We need a seal between the connector plate and the rear of a welding robot's base. Behind the plate sit a circuit board and the main wiring, and outside are grinding dust, spatter and some oil.

Take the plate's centre as datum. The plate is 4 mm steel, 186 mm wide and 164 high, with 7 mm corners. It faces a ground iron rim of the same outline. The opening in the rim is 158 × 134 mm with 8 mm corners, and must stay clear for the board and wires. Six M5 screws pass through the joint, at x ±86 and y 0 and ±75. They leave up to 1.5 mm for the seal once tightened. The plate comes off for service and goes back on the same seal. 600 a year.

Both faces are stiff and flat, so a thin solid rubber will do; soft foam is only needed under thin lids. I choose NBR, because it stands oil, in 1 mm sheet. The screws squeeze it to about 0.85 mm, well inside the 1.5 mm allowed.

The outline follows the plate and the window follows the opening, which leaves a land 14 mm wide at the sides and 15 mm at top and bottom. The screw holes are 5.2 mm, so the screws locate the gasket while the plate is offered up. Beside the middle screws 4.4 mm of rubber remains on each side of the hole, so the seal runs unbroken past them.

It is a flat shape with no fine detail, so one stroke of a steel-rule die cuts outline, window and holes together. That die is cheap enough for 600 a year.

The model, in CadQuery:

```python
"""Connector gasket."""

import cadquery as cq


def corners(wide, high):
    return (wide / 2, high / 2), (-wide / 2, high / 2), (-wide / 2, -high / 2), (wide / 2, -high / 2)


def oblong(wide, high, r, thick):
    """A flat piece with the outline of a rounded rectangle."""
    return cq.Workplane("XY").rect(wide, high).extrude(thick).edges("|Z").fillet(r)


GASKET = 1
BOX_WINDOW = (158, 134, 8)
PANEL_BOLTS = corners(172, 150) + ((86, 0), (-86, 0))
BOLT_SIZE = 5
PANEL = (186, 164, 7)

result = (
    oblong(*PANEL, GASKET)
    .cut(oblong(*BOX_WINDOW, GASKET))
    .faces(">Z")
    .workplane(origin=(0, 0, GASKET))
    .pushPoints(PANEL_BOLTS)
    .hole(BOLT_SIZE + 0.2)
)
```
